The rear of a robot arm joint needs a closure that also carries the motor shaft's rear bearing, 40 x 52 x 7 mm. The datum is the housing's rear face, on the motor axis. The housing is 122 mm across, with a motor bore of 85.04 mm and eight M3 threads on a 104 mm circle at 17, 35, 145, 163, 197, 215, 325 and 343°. The bearing sits from 2 mm inside that face to 5 mm outside it. Rotor and stator are only 0.6 mm apart. A 1.6 N m brake stands on the outer side, held by three M3 screws on a 62 mm circle at 0, 120 and 240°. An outer cap, also 122 mm, is screwed through at 35, 145, 215 and 325° and must come off alone; its O-ring, 115.3 x 1.5 mm, seals on the closure's outer face, and its screws have sealing washers under their heads. Motor and supply leads pass 52 mm from the axis, at 180°, through a nylon liner 9.9 mm across, 9 mm inside and 7 mm long. Paint mist must stay out. We build 200 a year.

The 0.6 mm rotor gap decides how this is made. The pilot that centres the plate in the motor bore and the seat that holds the bearing are turned in one chucking, so they share one axis. The material is 6061, anodised.

The plate is 7 mm thick. An 85 mm pilot enters the housing by 2 mm. The bearing seat, 52.02 mm, is 7.2 mm deep and ends at a lip with a 49 mm hole; the bearing is bonded in.

Four screws at 17, 163, 197 and 343° hold the plate by itself. The cap's four pass through plain holes, so taking the cap off leaves the bearing where it was. At the brake's screw circle, plate and pilot together give 9 mm of M3 thread.

The leads have a 10 mm hole, and the liner glued into it keeps its edges off them. The remaining flat rim is bedded in sealant on the housing against the mist. Its outer face stays bare for the cap's O-ring. The cap's screws pass inside that ring, so it takes both the ring and their sealing washers to keep the mist from the lead hole and the bearing.

CAD program (build123d, mm):

```python
"""End plate 25. The housing's rear face, the datum, lies at z = -59; the outer side looks to -z, and the leads pass at -x."""

import math
from types import SimpleNamespace as Sizes
from build123d import *

CLEAR = {3: 3.4, 4: 4.5, 5: 5.5, 6: 6.6, 8: 9, 12: 13.5}
LEAD_IN = 0.5
CAP_ANGLES = (35, 145, 215, 325)
BRAKE_PCD = 62
PLATE_SCREW_ANGLES = (17, 163, 197, 343)
LEAD_HOLE = 10
LEAD_INSET = 9


def joint_sizes(**given):
    """One size of joint. z = 0 is the seat of its reducer, deep in the housing; rear is the housing's rear face, and plate the end plate's outer face."""
    s = Sizes(**given)
    s.input = s.face + 1 - s.length
    s.stack_z = s.input - 3.5
    s.plate = s.rear - 7
    s.foot = s.r + 1
    return s


SIZE_25 = joint_sizes(size=25, r=61, od=115, ft=9, pcd=102, n=12, m=4, body=90, depth=27.5, face=21, length=55.5, bore=29, shaft=35, out=76, out_pcd=57, out_n=12, out_m=4, in_d=42, in_pcd=35.5,
                      motor=85, stack=13, ends=5.5, gap=63, rotor=51, rim=2.2, rear=-59, bearing=(40, 52), brake=80, mid=34, off=52.5, foot_m=6, foot_l=80, rotor_l=50,
                      torque=67, peak=157, motor_torque=1.4, brake_torque=1.6, grams=(1428, 420, 200, 164, 168, 120, 260))
CUT = Mode.SUBTRACT
ORIGIN = [(0, 0)]


def polar(d, angles, at=(0, 0)):
    """Points on a circle: at the given angles, or so many evenly spaced."""
    angles = [360 * k / angles for k in range(angles)] if isinstance(angles, int) else angles
    return [(at[0] + d / 2 * math.cos(math.radians(a)), at[1] + d / 2 * math.sin(math.radians(a))) for a in angles]


def boss(d, z, at=ORIGIN, on=Plane.XY, mode=Mode.ADD):
    with BuildSketch(on.offset(z[0])) as outline:
        with Locations(*at):
            Circle(d / 2)
    extrude(outline.sketch, z[1] - z[0], dir=on.z_dir, mode=mode)


def bore(d, z, at=ORIGIN, on=Plane.XY):
    boss(d, z, at, on, CUT)


def turned(*points, on=Plane.XY, mode=Mode.ADD):
    """Revolves the section (diameter, z) about z. A third number chamfers that corner."""
    section = []
    for k, (d, z, *cut) in enumerate(points):
        here = Vector(d / 2, z)
        others = [Vector(p[0] / 2, p[1]) for p in (points[k - 1], points[(k + 1) % len(points)])]
        section += [here + (other - here).normalized() * cut[0] for other in others] if cut else [here]
    with BuildSketch(Plane(on.origin, on.x_dir, -on.y_dir)) as outline:
        Polygon(*section, align=None)
    revolve(outline.sketch, Axis(on.origin, on.z_dir), mode=mode)


def cap_screws(s):
    return polar(2 * s.r - 18, CAP_ANGLES)


def plate_screws(s):
    return polar(2 * s.r - 18, PLATE_SCREW_ANGLES)


s = SIZE_25

seat = s.bearing[1] + 0.02  # the bearing is bonded in with retaining compound
with BuildPart() as plate:
    turned((s.bearing[1] - 3, s.plate), (2 * s.r, s.plate, 0.3), (2 * s.r, s.rear, 0.3), (s.motor, s.rear), (s.motor, s.rear + 2, LEAD_IN), (seat, s.rear + 2, LEAD_IN), (seat, s.rear - 5.2), (s.bearing[1] - 3, s.rear - 5.2))
    bore(CLEAR[3], (s.plate, s.rear), cap_screws(s) + plate_screws(s))
    bore(3, (s.plate, s.rear + 2), polar(BRAKE_PCD, 3))
    bore(LEAD_HOLE, (s.plate, s.rear), [(LEAD_INSET - s.r, 0)])

result = plate.part
```
